On each end of a small crankshaft, a roller cage needs a flat, hard face to run against. Provide that face, 12,000 a year; six go into one robot reducer.

The place is a Ø16 collar on the shaft, between the end of an eccentric and the ring of a tapered bearing. The gap is 2.7 mm long. The corner at the eccentric has a radius of 0.5 mm. The cage runs off centre and reaches 15.0 mm from the shaft's axis. Around all this is a recess of Ø31 in a steel plate that the washer must not rub.

There is plenty of grease and little end load. The shaft turns at up to 2,000 rpm. Fitters work fast, so there should be no wrong way round.

A plain flat ring is enough, and at 12,000 a year it is blanked from strip. C45 hardens well enough for a lightly loaded cage, and both faces are ground flat after hardening.

The outside is Ø30. It just covers the cage at its furthest reach and leaves 0.5 a side to the recess. The bore is reamed to 16.1, free on the collar.

A thickness of 2.6 leaves 0.1 of end play, so the pressed-on bearing ring can't clamp the washer. The bore is chamfered by 0.5 to clear the corner radius at the eccentric. Both sides have that chamfer, and either face can go first.

CAD program (CadQuery, mm):

```python
"""Thrust washer."""

import cadquery as cq

CRANK_ROOT_R = 0.5
WASHER_D = 30
WASHER_BORE = 16.1
WASHER_T = 2.6


def flat_ring(bore, d, thickness):
    return cq.Workplane("XY").circle(d / 2).circle(bore / 2).extrude(thickness)


washer = (
    flat_ring(WASHER_BORE, WASHER_D, WASHER_T)
    .edges("%CIRCLE")
    .edges(cq.selectors.RadiusNthSelector(0))
    .chamfer(CRANK_ROOT_R)
)

result = washer
```
